A battery pack of 28 round cells ends in a row of four cells in parallel. This part gathers their current and passes it to a lead.

- Four cells, 21.4 mm across, stand in a line at a pitch of 23.5 mm. Their end faces are flush with a plastic holder.
- One strip joins the minus ends of such a row, and another the plus ends of the row at the pack's other end. There the can round each plus cap, 10 mm across, is at minus; an insulating ring covers it, flush with the cap.
- Measured from the line of cell centres, the holder ends 14 mm outward. The lead is soldered on beyond that edge, at the middle of the row.
- Sheet metal ends 29.5 mm outward. The insulating film on it reaches as far only within 25 mm of the row's middle; further along the row it ends 12 mm outward. Stay within the film.
- On the inner side, a strip at another voltage begins 18.5 mm from the line.
- Between cell ends and sheet metal there are 2.75 mm, padding included.
- The pack is fused at 20 A.
- It is joined to the cells without heating them through.
- 200 a year.

Spot welding heats only a point of each cell, so the strip is thin: 0.3 mm nickel silver, whose resistance helps the weld. The outline is flat and laser cut, so it needs no tool. At the plus ends the strip also crosses the cans' rims, which are at minus: the insulating rings must be on before it, and the welds must stay on the caps.

The body is 80.5 mm long and 18.5 mm wide. It is set off-centre, 7.5 mm inward and 11 mm outward. That leaves 11 mm to the neighbouring strip and keeps the body on the holder. Beside the tab the film ends at 12 mm, so the body's outer edge stays 1 mm inside it. A body 20 mm wide, with that edge at 12.5 mm, would run 0.5 mm past the film and face bare metal.

A tab 30 mm wide runs out to 24 mm from the cell line. It clears the holder's edge by 10 mm, which is room to solder the lead away from the cells, and it ends 5.5 mm short of the film's limit.

The tab carries the full 20 A through 30 x 0.3 = 9 mm2, or 2.2 A/mm2. An outer cell sends only its own 5 A along the body. Corners are rounded to 3 mm so that they do not cut the film.

The part in CadQuery (millimetres):

```python
"""Terminal strip."""

import cadquery as cq

CELL_PITCH = 23.5
STRIP_W = 10
STRIP_T = 0.3
STRIP_TAB = 24
STRIP_EDGES = (-7.5, 11)  # inward and outward from the cell line; beside the tab the film ends at 12


def slab(size, z0, z1, at=(0, 0), r=0.0):
    return (
        cq.Workplane("XY", origin=(*at, z0))
        .box(*size, z1 - z0, centered=(True, True, False))
        .edges("|Z")
        .fillet(r)
    )


strip = slab(
    (STRIP_EDGES[1] - STRIP_EDGES[0], 3 * CELL_PITCH + STRIP_W), 0, STRIP_T, (sum(STRIP_EDGES) / 2, 0), r=3
).union(slab((STRIP_TAB, 3 * STRIP_W), 0, STRIP_T, (STRIP_TAB / 2, 0), r=3))

result = strip
```
